Eight leads, 14.2 mm across as a bundle, pass through a hollow reducer whose input shaft spins at up to about 3,200 rpm around them. They need a shield that turns with the forearm.

Measure from the reducer's output face, forward positive. The forearm bolts to that face. It has a recess of 38.5 mm from 0 to 2 and a 34 mm bore from 2 to 9. Behind the face, the spinning shaft and its pulley have a bore of 21 mm or more and end at −69. A fixed guard stands at −71.

The bundle is gripped at the guard and again at the shield's front end, by a rubber plug for a 16 mm hole, 6 mm deep, with a 21.3 mm flange. Between the grips it twists ±185 degrees and wants 120 mm or more. The shield must not creep either way. 500 a year, in a dry space at 5 to 45 °C.

Leads rub on the inside, and a shaft at 3,200 rpm may brush the outside. Acetal slides well on both and turns cleanly, so the sleeve is turned from bar in two chuckings.

The 16 mm bore leaves 0.9 mm round the bundle and takes the rubber plug. The rear part is 19.5 mm outside: a 1.75 mm wall, with 0.75 mm of air to the spinning bore. It ends at −70, past the pulley and 1 mm short of the guard.

A seat of 34.08 mm presses into the forearm's bore. A 38 mm collar, 1.8 mm thick, lies in the recess and is caught by the reducer's face, so the sleeve can't creep even if the press fit relaxes.

The front runs on to +59, 24 mm across to back the plug's flange. With the plug 6 mm deep in it, the free bundle is 53 + 71 = 124 mm long. The whole sleeve measures 129 mm.

The part in CadQuery (millimetres):

```python
"""A4 cable sleeve. z = 0 is its front end, 59 ahead of the reducer's output face, and z runs backward."""

import cadquery as cq

CHAMFER = 0.4

FOREARM_EYE = 34
A4_TWIST, A4_BORE = 50, 16  # the sleeve runs on so far into the forearm before its grommet grips the loom
A4_COLLAR = (38, 2)  # the collar's diameter, and the depth of the forearm's recess for it

front = cq.Workplane("XY").circle(24 / 2).extrude(A4_TWIST).edges("<Z").chamfer(CHAMFER)
eye = (
    cq.Workplane("XY", origin=(0, 0, A4_TWIST))
    .circle((FOREARM_EYE + 0.08) / 2)
    .extrude(7)
    .edges("<Z")
    .chamfer(CHAMFER)
)
collar = (
    cq.Workplane("XY", origin=(0, 0, A4_TWIST + 7))
    .circle(A4_COLLAR[0] / 2)
    .extrude(1.8)
    .edges("%CIRCLE")
    .chamfer(CHAMFER)
)
tail = (
    cq.Workplane("XY", origin=(0, 0, A4_TWIST + 8.8))
    .circle(19.5 / 2)
    .extrude(79 - 8.8)
    .edges(">Z")
    .chamfer(CHAMFER)
)

result = (
    front.union(eye)
    .union(collar)
    .union(tail)
    .faces("<Z")
    .workplane()
    .hole(A4_BORE)
    .edges("%CIRCLE")
    .edges(cq.selectors.RadiusNthSelector(0))
    .chamfer(CHAMFER)
)
```
